Inside a mobile robot, the main computer sits above the power and motor boards. This part closes the opening between them and carries the computer, so that both can be lifted out together.

Measured from the floor under the body's middle, y rearward, z up:
- Deck below: top at z 184, opening 132 (x) x 176 (y), M3 threads at (±60, ±96).
- Computer: 170 x 170, 0.34 kg, on M3 standoffs at (-74.8, -78.7), (-52.0, 78.8), (80.1, -78.7) and (80.1, 78.8). Where the deck lies under these points, it has 8.4 mm relief holes.
- Deck posts, 7 mm hexagon, stand at (±93, ±91).
- The motor board below switches several amperes; its electrical noise should not reach the computer.

Dry, indoors. 60 a year.

A sheet of aluminium does two jobs here: it carries the computer and it screens it from the motor board. A plastic sheet would only carry it.

The plate is 172 x 206 mm. It overlaps the opening by 20 mm at the sides and 15 mm at the ends, so the four M3 screws at y ±96 find deck under them. The width also lets it drop between the posts with about 3 mm to spare on each side.

The computer's four points get 4.2 mm holes for pressed-in nuts. Their heads hang below the sheet, three into the deck's relief holes and one into the opening, so the plate still lies flat.

With a third of a kilogram to carry and support all round, 1.5 mm of 5052 is enough. It is laser-cut with 10 mm corners and tumbled, with no bends and no paint.

The part in CadQuery (millimetres):

```python
"""Hatch."""

import cadquery as cq

DECK_T = 2
BASE_TOP = 112
LOWER_POST = 70
LOWER_Z = BASE_TOP + LOWER_POST
LOWER_TOP = LOWER_Z + DECK_T
HATCH_T = 1.5
HATCH_SIZE = (172, 206, 10)
ITX_HOLES = [(-78.65, 74.84), (78.83, 51.98), (-78.65, -80.1), (78.83, -80.1)]


def both(*points):
    """Each point, and its mirror image on the left."""
    return [(side * p[0], *p[1:]) for p in points for side in (-1, 1)]


CLINCH_HOLE = {3: 4.2, 4: 5.4}
CLEAR = {3: 3.4, 4: 4.5, 8: 9}
HATCH_SCREWS = both((60, -96), (60, 96))
COMPUTER_SCREWS = [(-y, x) for x, y in ITX_HOLES]  # a quarter turn: the port edge faces -x

width, length, corner = HATCH_SIZE

hatch = (
    cq.Workplane("XY", origin=(0, 0, LOWER_TOP))
    .rect(width, length)
    .extrude(HATCH_T)
    .edges("|Z")
    .fillet(corner)
    .faces(">Z")
    .workplane(origin=(0, 0, 0))
    .pushPoints(HATCH_SCREWS)
    .hole(CLEAR[3])
    .pushPoints(COMPUTER_SCREWS)
    .hole(CLINCH_HOLE[3])
)

result = hatch
```
